A pair of these connects a slab lifter to the crane's sling, one on the front and one on the back of the frame's top member. 120 a year.

- Sling pin: a steel sleeve 22.2 in diameter, on which the lifter swings 90 degrees to either side.
- Top member: steel, 50.8 high with 6 mm corner radii. Its top lies 57 below the pin's centre.
- Load: 4.9 kN on the pair. With a slab held halfway up and off centre the lifter leans about 10.5 degrees, the most in any pose, toward front or back, and one lug may take all of that side pull.
- Nothing may rise more than 45 above the pin's centre.
- Rain, and rough handling on vans.

The straight pull is small: 2.5 kN a lug. Around the 22.7 hole a radius of 30 leaves 37 mm of width, so the tension there is about 8 MPa.

The lean decides the thickness. 4.9 kN x sin 10.5° is 0.89 kN, pushing on one lug 63 above the flat of the frame's face. That makes 56 N m across the plate. At 100 wide and 7.94 thick the stress is about 54 MPa, which leaves a good reserve for knocks.

The sides therefore slope from the round head to the full 100, which they reach 28 below the pin, well above the frame. With the lifter swung on its side, this width also takes the in-plane bending.

The lower edge lies 96 below the pin. The member's flat face runs on for nearly 6 mm, which is room for the fillet weld. S355 plate, laser cut, needs no machining. The hole has 0.5 of play on the sleeve, so the lug swings freely after coating.

The part in CadQuery (millimetres):

```python
"""Lug."""

from math import cos, radians, sin
import cadquery as cq

HEAVY = 7.94
LUG_W, LUG_R, LUG_SHOULDER, LUG_L, LUG_HOLE = 100, 30, 28, 96, 22.7

flank = radians(30)
tangent = (LUG_R * cos(flank), LUG_R * sin(flank))
edge = [tangent, (LUG_W / 2, -LUG_SHOULDER), (LUG_W / 2, -LUG_L)]

lug = (
    cq.Workplane("XY")
    .polyline(edge + [(-x, y) for x, y in reversed(edge)])
    .threePointArc((0, LUG_R), tangent)
    .close()
    .extrude(HEAVY)
    .cut(cq.Workplane("XY").circle(LUG_HOLE / 2).extrude(HEAVY))
)

result = lug
```
